A floor robot's nose rests on one swivelling wheel, and this part carries that wheel. Heights are from the floor and lengths from the vertical swivel axis. The chassis has a round recess of 19.5 mm radius, open at 18.5 mm and roofed at 27 mm; the part turns endlessly in it and bears on the roof. A Ø4 mm steel stem on the swivel axis, with a Ø7 mm head below, is pressed into the part and hangs it in the chassis. The wheel is Ø22 × 14 mm and runs on a Ø3 × 20 mm pressed pin, 11 mm up and 6 mm behind the axis. The nose must ride up door sills of 15 mm. A foot on the robot puts 111 N on the wheel. Floors may be wet and gritty. We need 200,000 a year.

The part must turn freely under a plastic roof, take knocks from sills and carry 111 N. Nylon PA6 is tough and slides well, and injection moulding forms everything in one shot; one slide cores the pin's hole through both cheeks.

A disc of 18 mm radius leaves about 1.3 mm to the recess. Only a raised boss, 9 mm across at its top, touches the roof, so friction acts at a small radius.

The cheeks are 3 mm thick at the root and stand 0.4 mm clear of the wheel. At the pin, draft leaves about 2.5 mm, of which the pin fills 2.4 mm, so the bearing pressure is 111/(2 × 3 × 2.4) = 8 MPa.

The cheeks are also the skids. Their front edges slope at about 48° from 18 mm above the floor down to 3.5 mm, so a 15 mm sill meets a ramp before it meets the wheel. A low curtain runs round the front of the disc.

The holes are Ø2.96 and Ø3.96 mm, which gives the pin and the stem 0.04 mm of interference.

The part in FreeCAD (millimetres):

```python
"""Caster fork."""

import math

import FreeCAD as App
import Part
from FreeCAD import Vector

SIDES = (-1, 1)  # left, right


def polar(r, angle, centre=(0, 0)):
    return centre[0] + r * math.cos(math.radians(angle)), centre[1] + r * math.sin(math.radians(angle))


def heading(a, b):
    return math.degrees(math.atan2(b[1] - a[1], b[0] - a[0]))


R = 143
THIN = 2.0
DRAFT = 1.0
FLOOR = 18.5
CASTER_WELL = 19.5
CASTER_ROOF = 27
CASTER_TRAIL = 6
CASTER_D = 22
CASTER_W = 14
CASTER_STEM = 4
CASTER_PIN_HOLE = 2.96
CASTER_FORK = CASTER_ROOF - 2.6


def belt(circles, y):
    """The outline that runs anticlockwise round circles (x, z, r), drawn upright at y."""
    pairs = list(zip(circles, circles[1:] + circles[:1]))
    ways = [heading(a, b) + math.degrees(math.asin((a[2] - b[2]) / math.dist(a[:2], b[:2]))) for a, b in pairs]
    edges = []
    for k, (a, b) in enumerate(pairs):
        sweep = (ways[k] - ways[k - 1]) % 360
        points = [polar(a[2], ways[k - 1] - 90 + sweep * t, a) for t in (0, 0.5, 1)]
        points.append(polar(b[2], ways[k] - 90, b))
        start, middle, end, following = [Vector(x, y, z) for x, z in points]
        edges.append(Part.Arc(start, middle, end).toShape())
        edges.append(Part.LineSegment(end, following).toShape())
    return Part.Face(Part.Wire(edges))


def polygon(*corners):
    points = [Vector(*c) for c in corners]
    return Part.Face(Part.makePolygon(points + points[:1]))


def lean(height, draft=DRAFT):
    return abs(height) * math.tan(math.radians(draft))


roof, axle, y = CASTER_FORK, CASTER_D / 2, CASTER_W / 2 + 0.4

# Round plate with the raised seat of the stem
plate = Part.makeCylinder(CASTER_WELL - 1.5, THIN, Vector(0, 0, roof))
seat = Part.makeCone(5, 4.5, CASTER_ROOF - roof - THIN, Vector(0, 0, roof + THIN))

# Skirt under the plate, from 100 to 260 degrees; every wall has draft
foot = FLOOR - 1
high = roof - foot
r0, r1 = CASTER_WELL - 3.7, CASTER_WELL - 1.5
skirt = Part.makeCone(r1 - lean(high), r1, high, Vector(0, 0, foot))
skirt = skirt.cut(Part.makeCone(r0 + lean(high), r0, high, Vector(0, 0, foot)))
sector = polygon((0, 0, roof), (*polar(R, 100), roof), (*polar(R, 260), roof))
skirt = skirt.common(sector.extrude(Vector(-lean(high) / math.sin(math.radians(80)), 0, -high)))

# Two arms, thinner towards the wheel's axle
outline = belt([(-0.5, 5, 1.5), (CASTER_TRAIL, 7, 3.5), (13.6, roof + 1, 1), (-13.4, roof + 1, 1), (-13.5, FLOOR, 1)], -R)
side = outline.extrude(Vector(0, 2 * R, 0))
thinner = lean(roof - 3)
arms = []
for s in SIDES:
    section = polygon(
        (-16, s * y, roof),
        (-16, s * (y + 3), roof),
        (-16, s * (y + 3 - thinner), 3),
        (-16, s * (y + thinner), 3),
    )
    arms.append(section.extrude(Vector(32, 0, 0)).common(side))

fork = plate.multiFuse([seat, skirt] + arms).removeSplitter()

# Holes for the axle pin and the stem
pin = Part.makeCylinder(CASTER_PIN_HOLE / 2, 30, Vector(CASTER_TRAIL, -15, axle), Vector(0, 1, 0))
stem = Part.makeCylinder((CASTER_STEM - 0.04) / 2, CASTER_ROOF - roof, Vector(0, 0, roof))
fork = fork.cut(pin).cut(stem)

result = fork
Part.show(result)
```
